- Leads glue from a syringe to a jet nozzle, at up to 6 bar; taken apart for cleaning.
- Datum: nozzle axis and the valve body's underside.
- Body above: 16 wide, its back 22 behind the axis; M3 threads on the centre line, 9 and 17 behind the axis. Its front leans out over the block, from 7.5 ahead of the axis at the datum to 12.5 ahead at 16 up; the block must stay clear of it.
- A guide sleeve, 5.46 in diameter, reaches 2 below the datum. A tappet of 1.96 runs through it; an O-ring, 2 x 1, seals it below the sleeve.
- Nozzle: M6 x 0.5, 3 long, its washer bearing 10 below the datum.
- Syringe adapter: 10 in diameter, upright, 23 ahead of the axis. Its M5 stem is 3 long and an O-ring seals its shoulder at datum height. An M3 thumb screw, 11 up, must steady it from the front.
- Glue and solvent touch every passage.
- One per valve, 300 a year.

Glue and solvent call for stainless steel, and grade 303 cuts freely enough for many small holes. The block is milled, 12 wide, so it stays within the valve's width.

Sleeve seat, seal pocket and tappet bore are cut in one set-up, so they share an axis. The pocket is 3.6 wide: (3.6 - 1.96) / 2 = 0.82 squeezes the 1 mm ring by 18 %. The tappet's bore is 2.2.

Glue enters through the M5 hole and meets a straight 3.1 bore, 5.6 below the top, that ends at the nozzle's chamber. The bore opens at the front face in an M4 thread for a plug. With the plug out, a brush passes the whole way.

Two posts rise to 16 around the adapter. The thumb screw in the front one presses it against the rear one, so a knocked syringe does not load the M5 stem alone.

CAD program (FreeCAD, mm):

```python
"""Feed block."""

import math

import FreeCAD as App
import Part
from FreeCAD import Vector

BACK = Vector(0, 1, 0)
UP = Vector(0, 0, 1)
DOWN = Vector(0, 0, -1)


def grid(firsts, seconds):
    return [(a, b) for a in firsts for b in seconds]


PITCH = {2.5: 0.45, 3: 0.5, 4: 0.7, 5: 0.8, 6: 1}
CLEAR = {2.5: 2.9, 3: 3.4, 4: 4.5, 5: 5.5, 6: 6.6}
COUNTERBORE = {2.5: 5.1, 3: 6.1, 4: 7.8, 5: 9.5, 6: 10.5}
FINE = 0.5  # pitch of the nozzle's thread
VALVE_SPAN = (-12.5, 22)
FEED_SCREWS = grid([0], (9, 17))
TAPPET_D = 2
SLEEVE_D = 5.5
SLEEVE_SUNK = 2
SEAL_POCKET = (3.6, 1.3)
FEED_W, FEED_T, FEED_FRONT, FEED_BORE, FEED_Z, THUMB_Z, NOZZLE_D = 12, 10, -37, 3.1, -5.6, 11, 6
SYRINGE_Y = -23
ADAPTER_D = 10


def on_z(z, points):
    return [(x, y, z) for x, y in points]


def disc(d, z0, z1):
    return holes(d, [(0, 0, z0)], UP, z1 - z0)


def holes(d, points, way, depth):
    return [Part.makeCylinder(d / 2, depth, Vector(*p), way) for p in points]


def screw_holes(size, points, way, depth, sink=0):
    tools = holes(CLEAR[size], points, way, depth)
    if sink:
        tools += holes(COUNTERBORE[size], points, way, sink)
    return tools


def tapped(size, points, way, depth, pitch=None):
    """Blind threads; the tap drill runs three pitches deeper."""
    pitch = pitch or PITCH[size]
    return holes(size, points, way, depth) + holes(size - pitch, points, way, depth + 3 * pitch)


def outline(points, x):
    """A face at x through corners (y, z), or (y, z, radius) where they are rounded."""
    corners = [Vector(x, p[0], p[1]) for p in points]
    edges, starts, ends = [], [], []
    for i, p in enumerate(points):
        corner = start = end = corners[i]
        if len(p) == 3:
            u = (corners[i - 1] - corner).normalize()
            v = (corners[(i + 1) % len(corners)] - corner).normalize()
            radius, half = p[2], u.getAngle(v) / 2
            reach = radius / math.tan(half)
            middle = corner + (u + v).normalize() * (radius / math.sin(half) - radius)
            start, end = corner + u * reach, corner + v * reach
        if ends:
            edges.append(Part.LineSegment(ends[-1], start).toShape())
        if len(p) == 3:
            edges.append(Part.Arc(start, middle, end).toShape())
        starts.append(start)
        ends.append(end)
    edges.append(Part.LineSegment(ends[-1], starts[0]).toShape())
    return Part.Face(Part.Wire(edges))


back, cheek, top = VALVE_SPAN[1], SYRINGE_Y + ADAPTER_D / 2, THUMB_Z + 5
rest = [(cheek + 8, 0, 3.1), (cheek + 4.5, top, 1), (cheek, top, 1), (cheek, 7), (cheek + 3.2, 7, 3.1), (cheek + 3.2, 0, 3.1)]  # the thumb screw clamps the adapter against it
side = [(FEED_FRONT, -FEED_T, 1), (back, -FEED_T), (back, 0), *rest, (FEED_FRONT + 5, 0, 3.5), (FEED_FRONT + 5, top, 1), (FEED_FRONT, top, 1)]
feed = outline(side, -FEED_W / 2).extrude(Vector(FEED_W, 0, 0))

tools = disc(SLEEVE_D, -SLEEVE_SUNK, 0)  # sleeve, seal, chamber and glue bores
tools += disc(SEAL_POCKET[0], -SLEEVE_SUNK - SEAL_POCKET[1], 0)
tools += disc(TAPPET_D + 0.2, -FEED_T, 0)
tools += tapped(NOZZLE_D, [(0, 0, -FEED_T)], UP, 3.8, FINE)
tools += holes(FEED_BORE, [(0, FEED_FRONT, FEED_Z)], BACK, -FEED_FRONT - 2)
tools += tapped(4, [(0, FEED_FRONT, FEED_Z)], BACK, 7)
tools += tapped(5, [(0, SYRINGE_Y, 0)], DOWN, 4.2)
tools += holes(3, [(0, FEED_FRONT, THUMB_Z)], BACK, 5)
tools += screw_holes(3, on_z(-FEED_T, FEED_SCREWS), UP, FEED_T, sink=3.2)
for tool in tools:
    feed = feed.cut(tool)

result = feed.removeSplitter()
Part.show(result)
```
